Please design the bearing for a small catch that holds up the handle of an instrument's lid. The catch is hardened steel, 11.5 mm wide, with a 6 mm bore, and it must swing freely through 12.5 degrees under a very light spring. It sits against the outside of a 3 mm steel flange that has an M4 thread. An M4 x 16 pan-head screw fastens the bearing there, and must be fully tightened without pinching the catch.

When someone leans on the handle with 50 N at 154 mm from its pivot, a tooth 42 mm from that pivot presses on the catch with about 180 N. The force acts 9.5 mm out from the flange. The place is dry but gets wiped near with ethanol, and nobody will oil it. One per instrument, 2,000 a year.

A bare screw can't be both tight and a free pivot, so a sleeve takes the clamping force and the catch turns on the sleeve. It is 12 mm long against the catch's 11.5 mm, which leaves 0.5 mm of end play once the screw is tight. With the 3 mm flange that makes 15 mm, so the 16 mm screw uses the whole thread.

The outside is 5.9 mm, 0.1 mm smaller than the catch's bore. The 4.1 mm bore fits closely on the screw, so the catch stays where its tooth expects it.

The load bends the sleeve with 180 N x 9.5 mm = 1.7 N m. Over its ring section that is about 110 MPa, and the tight screw keeps the sleeve pressed to the flange. Stainless 303 takes this, doesn't rust and turns easily from bar. The part is a plain ring, turned and cut off.

CAD program (CadQuery, mm):

```python
"""Catch sleeve."""

import cadquery as cq

CATCH = dict(width=11.5, bore=6)
CATCH_SLEEVE = dict(outer=CATCH["bore"] - 0.1, bore=4.1, height=CATCH["width"] + 0.5)


def ring(outer, bore, height):
    return cq.Workplane("XY").circle(outer / 2).circle(bore / 2).extrude(height)


result = ring(**CATCH_SLEEVE)
```
